This left-hand door has no lock of its own: the right-hand door and a latch tongue must hold it shut. The opening is 810 mm high and 610 mm wide; from its centre and the front plane, the hinges' M5 studs stand 292.5 mm to the left, at 281 and 309 mm up and down, the right door begins 3 mm right with an edge folded 17 mm deep and has folded top and bottom edges 401 mm from the centre that return to 390 mm, and the tongue's flat part passes 19.2 mm deep and reaches to 10 mm right. Cooling air enters through the door, which swings 180 degrees indoors and carries little but its own weight; production is 6,000 a year. The cart runs on 230 V, so the door is earthed, through a self-clinching M5 stud in its bottom edge, 280 mm to the left and 12.5 mm deep.

What holds this door is a lip on its meeting edge, caught between the right door and the tongue. The space there runs from 17 to 19.2 mm deep. A lip of 1.2 mm sheet, with its back at 18.7 mm, has 0.5 mm free on each face.

The lip is 18 mm wide and starts 3 mm left of centre, so it ends 15 mm to the right: 12 mm behind the other door, and 5 mm past the end of the tongue's flat. It is 770 mm long on an 804 mm door, and so stays clear of the right door's folded top and bottom.

The door is one punched and folded piece of 1.2 mm DC01 steel, with the lip folded from the same sheet. The other edges are 25 mm deep, and top and bottom return by 12 mm for stiffness. Sixty-six slanted slots admit air. The hinge holes are 6.6 mm on M5 studs, to set the gaps. The 5 mm hole in the bottom edge takes the earth stud.

The part in FreeCAD (millimetres):

```python
"""Lip door, about its own centre, 152.5 mm left of the opening's.

x points up, y to the right, and z inward from the front plane.
"""

import math

import FreeCAD as App
import Part
from FreeCAD import Vector

WIDTH = 700
OPEN_H = 810
BAR = 45
T = 1.2
OPEN_W = WIDTH - 2 * BAR
M6_HOLE = 6.6
STUD_HOLE = 5
GAP, DOOR_DEEP, DOOR_RETURN = 3, 25, 12
DOOR = (OPEN_H - 2 * GAP, OPEN_W / 2 - 2 * GAP)
DOOR_X = OPEN_W / 4
LIP_DEEP = 18.7
LIP_W = 18
LIP_L = 770
SLOT, SLOT_ANGLE, SLOT_PITCH, SLOT_COUNT, SLOT_XS = (28, 5), 45, 19, 33, (116, 216)
HINGE_X = OPEN_W / 2 - GAP / 2
HINGE_Z = 295
HINGE_STUD_AT = 11
HINGE_STUD_ZS = (-14, 14)
DOOR_EARTH_X = 280
BOTH = (1, -1)

DOOR_LEGS = {90: (DOOR_DEEP,), 270: (DOOR_DEEP,), 0: (DOOR_DEEP, -DOOR_RETURN), 180: (DOOR_DEEP, -DOOR_RETURN)}
LIP_DOOR_LEGS = DOOR_LEGS | {90: (LIP_DEEP, LIP_W, LIP_L)}


def bent_strip(corners, centre, length):
    """A strip along y from eight (x, z) corners, with quarter bends from the 2nd and the 6th."""
    points = [Vector(x, -length / 2, z) for x, z in corners]
    axis = Vector(centre[0], -length / 2, centre[1])
    edges = []
    for i, start in enumerate(points):
        end = points[(i + 1) % len(points)]
        if i in (1, 5):
            middle = axis + (start + end - axis * 2) * math.sqrt(0.5)
            edges.append(Part.Arc(start, middle, end).toShape())
        else:
            edges.append(Part.LineSegment(start, end).toShape())
    return Part.Face(Part.Wire(edges)).extrude(Vector(0, length, 0))


def flange(out, t, length, height, lip=0, lip_length=None):
    """A flange along y, with its outside at x = out."""
    straight = height - (2 * t if lip else 0)
    wall = bent_strip(
        [
            (out - 2 * t - 1, 0),
            (out - 2 * t, 0),
            (out, 2 * t),
            (out, straight),
            (out - t, straight),
            (out - t, 2 * t),
            (out - 2 * t, t),
            (out - 2 * t - 1, t),
        ],
        (out - 2 * t, 2 * t),
        length,
    )
    if lip:
        # the lip bends towards the near face of the wall
        way, near, far = (1, out, out - t) if lip > 0 else (-1, out - t, out)
        bend_end = near + way * t
        wall = wall.fuse(
            bent_strip(
                [
                    (far, height / 2),
                    (far, straight),
                    (bend_end, height),
                    (out + lip, height),
                    (out + lip, height - t),
                    (bend_end, height - t),
                    (near, straight),
                    (near, height / 2),
                ],
                (bend_end, straight),
                lip_length or length,
            )
        )
    return wall


def slot(length, width, angle, depth):
    """A slot about the origin, depth each way along z."""
    x, r = (length - width) / 2, width / 2
    outline = Part.Wire([
        Part.LineSegment(Vector(-x, -r, -depth), Vector(x, -r, -depth)).toShape(),
        Part.Arc(Vector(x, -r, -depth), Vector(x + r, 0, -depth), Vector(x, r, -depth)).toShape(),
        Part.LineSegment(Vector(x, r, -depth), Vector(-x, r, -depth)).toShape(),
        Part.Arc(Vector(-x, r, -depth), Vector(-x - r, 0, -depth), Vector(-x, -r, -depth)).toShape(),
    ])
    solid = Part.Face(outline).extrude(Vector(0, 0, 2 * depth))
    return solid.rotated(Vector(0, 0, 0), Vector(0, 0, 1), angle)


flat = [side - 4 * T for side in DOOR]
sheet = Part.makeBox(*flat, T, Vector(-flat[0] / 2, -flat[1] / 2, 0))
flanges = []
for way, leg in LIP_DOOR_LEGS.items():
    out, length = (DOOR[1] / 2, flat[0]) if way % 180 else (DOOR[0] / 2, flat[1])
    flanges.append(flange(out, T, length, *leg).rotated(Vector(0, 0, 0), Vector(0, 0, 1), way))
sheet = sheet.multiFuse(flanges).removeSplitter()

reach = 2.5
vents = [
    ((i - (SLOT_COUNT - 1) / 2) * SLOT_PITCH, DOOR_X - x)
    for x in SLOT_XS
    for i in range(SLOT_COUNT)
]
studs = [
    (s * HINGE_Z + z, DOOR_X + HINGE_STUD_AT - HINGE_X)
    for s in BOTH
    for z in HINGE_STUD_ZS
]
vent = slot(*SLOT, SLOT_ANGLE, reach)
cutters = [vent.translated(Vector(x, y, 0)) for x, y in vents]
cutters += [Part.makeCylinder(M6_HOLE / 2, 2 * reach, Vector(x, y, T - reach)) for x, y in studs]
door_earth = Vector(-DOOR[0] / 2, DOOR_X - DOOR_EARTH_X, DOOR_DEEP / 2)
cutters.append(
    Part.makeCylinder(STUD_HOLE / 2, 2 * reach, door_earth - Vector(reach, 0, 0), Vector(1, 0, 0))
)
sheet = sheet.cut(cutters)

result = sheet
Part.show(result)
```
